Some laboratories weigh samples hung below the bench, and their wire hanger, 3 mm thick, needs a place to hang on the underside of the balance's load receiver. The receiver is aluminium, with an M5 thread 12 mm deep that points straight up under the pan's centre. From its lower face, 12 mm are free down to a rubber cap, which closes a 32 mm opening in the base and is taken out for this use. The part carries up to 159 N in a straight pull, with no overload protection, and damp air from the room reaches it when the cap is out. Each balance has one, so 2,000 a year.

A straight pull on the centre line asks for a small turned part with its own thread. I use stainless 303, because it cuts freely and does not rust when the opening is left uncapped.

The body is 8 mm in diameter and 10 mm long, so it ends 2 mm above the cap. Its upper 2 mm stay round and form the shoulder that seats on the receiver. Above that is an M5 thread, 10 mm long, with a relief 3.8 mm in diameter and 2 mm long at its root, so that the shoulder can pull up tight.

The lower 8 mm are milled to a flat eye 2 mm thick, with a 4 mm hole that takes the 3 mm wire with play. About 2 mm of metal stand on each side of the hole. Together they are about 8 mm², and 159 N gives 20 MPa. The relief has 11.3 mm² and carries 14 MPa. Both are low for this steel, which matters as nothing limits the load here.

CAD program (CadQuery, mm):

```python
"""Hook. The eye for weighing below the bench; its origin is the shoulder."""

import cadquery as cq

HOOK_D, HOOK_L, HOOK_THREAD, HOOK_RELIEF, EYE_T, EYE_L = 8, 10, 10, (3.8, 2), 2, 8
SIDES = (-1, 1)

relief_d, relief_l = HOOK_RELIEF

hook = (
    cq.Workplane("XY")
    .circle(HOOK_D / 2)
    .extrude(-HOOK_L)
    .faces(">Z")
    .workplane()
    .circle(relief_d / 2)
    .extrude(relief_l)
    .faces(">Z")
    .workplane()
    .circle(2.5)
    .extrude(HOOK_THREAD - relief_l)
    .faces("<Z or >Z")
    .edges()
    .chamfer(0.6)
)

flats = (
    cq.Workplane("XY", origin=(0, 0, -HOOK_L))
    .pushPoints([(0, s * (HOOK_D + EYE_T) / 2) for s in SIDES])
    .rect(HOOK_D, HOOK_D)
    .extrude(EYE_L)
)
eye = (
    cq.Workplane("XZ", origin=(0, 0, 4 - HOOK_L))
    .circle(4 / 2)
    .extrude(HOOK_D, both=True)
)

result = hook.cut(flats).cut(eye)
```
